Design the plain running wheel of an underhung crane. Wheels work in pairs, one on each side of a T-shaped rail, and every carriage of the crane uses them. Axial sizes are from the rail's centre plane.

- Rail: flange 82.55 wide and 12 thick, flat on top, in C45; stem 12 thick.
- Axle: fixed, 63.5 above the running face.
- Bearing: sealed double-row ball bearing, 25 x 52 x 20.6, lying from 24 to 44.6. A boss of 35 diameter meets its inner ring at 44.6.
- The wheel must guide the carriage along the rail's edge, with 84 to 86 between the guiding faces of a pair.
- Load 6.7 kN at 21 m/min.
- Room: the supporting arm starts at 64; 180 diameter is free.
- 920 a year.

The axle height sets a flat tread of 127 diameter. It runs from 14 to 42.5, so it clears the stem by 8. There a flange of 158 diameter begins. A pair stands 85 apart, about 1.2 clear of the rail on each side, and the flange reaches 3.5 below the rail's edge.

About 25.8 mm of tread bears on the rail. At 6.7 kN the contact pressure is 0.418 x √(6,700 x 206,000 / (25.8 x 63.5)) = 384 MPa, mild for hardened steel on C45.

I turn it from 42CrMo4, harden tread and flange against wear, and grind the bearing seat 0.015 under 52 for a light press. The bearing goes in from the flange side, against a shoulder with a 46 bore, and a groove behind it takes a standard snap ring. The outer face is recessed by 5 out to a radius of 62, and the arm's boss reaches the inner ring through the mouth of the seat.

CAD program (CadQuery, mm):

```python
"""Wheel."""

import cadquery as cq

TREAD_D, WHEEL_OD, WHEEL_IN, WHEEL_FLANGE, WHEEL_OUT = 127, 158, 14, 42.5, 60
AXLE_D = 25
WHEEL_BEARING, WHEEL_SEAT = (AXLE_D, 52, 20.6), 24  # 3205
YOKE_NOSE = WHEEL_SEAT + WHEEL_BEARING[2]
BEARING_FIT = 0.015

rim = (
    cq.Workplane("XY")
    .workplane(offset=WHEEL_FLANGE)
    .circle(WHEEL_OD / 2)
    .extrude(WHEEL_OUT - WHEEL_FLANGE)
)
tread = (
    cq.Workplane("XY")
    .workplane(offset=WHEEL_IN)
    .circle(TREAD_D / 2)
    .extrude(WHEEL_FLANGE - WHEEL_IN)
    .faces("<Z")
    .edges()
    .chamfer(1.5)
)

seat = WHEEL_BEARING[1] - BEARING_FIT
bore = (
    cq.Workplane("XZ")
    .polyline([
        (0, WHEEL_IN), (24, WHEEL_IN), (23, WHEEL_IN + 1), (23, WHEEL_SEAT),
        (seat / 2, WHEEL_SEAT), (seat / 2, WHEEL_OUT - 6), (seat / 2 + 1, WHEEL_OUT - 5),
        (62, WHEEL_OUT - 5), (64, WHEEL_OUT), (0, WHEEL_OUT),
    ])
    .close()
    .revolve(360, (0, 0, 0), (0, 1, 0))
)
groove = cq.Workplane("XY").workplane(offset=YOKE_NOSE).circle(55 / 2).extrude(2.15)  # DIN 472 groove

result = rim.union(tread).cut(bore).cut(groove)
```
